This is the piece that ends a robot's ±170° base rotation: an 18 mm hardened pin, hanging on a 236 mm radius, strikes it from either side, 2° beyond the range, through a 12 mm polyurethane pad bonded to each flank. Heights count from the floor of a slot, milled to suit in an iron post behind a screwed cover; the slot flares by 35° each way from 45 mm up, the post ends at 71, the pads span 73 to 99, and the pin hangs from a lug at 104 down to 76. It must stay straight under the drive's 12.3 kN, yet absorb a 760 J crash by yielding at about 30 kN, stay captive, and be replaceable. It works in a dusty welding cell; 400 a year.

An upright blade that folds into the flare takes the energy over a long stroke: 760 J at 30 kN needs 25 mm. It must be ductile, so I choose S355, laser cut from 20 mm plate, tumbled and blackened.

The stop angle sets the width. At 8° from the rear, the pin's centre is 33 mm to the side; less its 9 mm radius and the 12 mm pad, half the blade is 12 mm, so it is 24 wide. The 20 mm thickness is slightly more than the pin's diameter.

The pin bears about 87 mm up, 42 above the flare: 12.3 kN × 42 mm / (20 × 24²/6 mm³) = 269 MPa, so the drive cannot bend it.

A foot 38 wide and 13 high sits in a notch at the bottom of the slot, so a folding blade cannot pull itself out. The blade is 100 mm high and passes 4 mm under the lug.

The part in OpenSCAD (millimetres):

```openscad
// Stop plate. It stands along y, and the slot's floor, from which heights count, is at y = 160.

$fn = 96;

STOP_PLATE = [24, 160, 260, 20];  // wide, from, to, thick
STOP_FOOT = [38, 13];  // its foot: wide, high
FOOT_ROUND = 5.5;
INNER_ROUND = 0.6;
END_ROUND = 1;

// A rectangle centred on x, from y = from to y = to, with corners of radius r.
module rounded(wide, from, to, r) {
    offset(r = r)
        offset(delta = -r)
            translate([-wide / 2, from])
                square([wide, to - from]);
}

module stop_plate_outline() {
    offset(r = -INNER_ROUND)
        offset(delta = INNER_ROUND)
            union() {
                rounded(STOP_FOOT[0], STOP_PLATE[1], STOP_PLATE[1] + STOP_FOOT[1], FOOT_ROUND);
                rounded(STOP_PLATE[0], STOP_PLATE[1] + STOP_FOOT[1] / 2, STOP_PLATE[2], END_ROUND);
            }
}

linear_extrude(height = STOP_PLATE[3])
    stop_plate_outline();
```
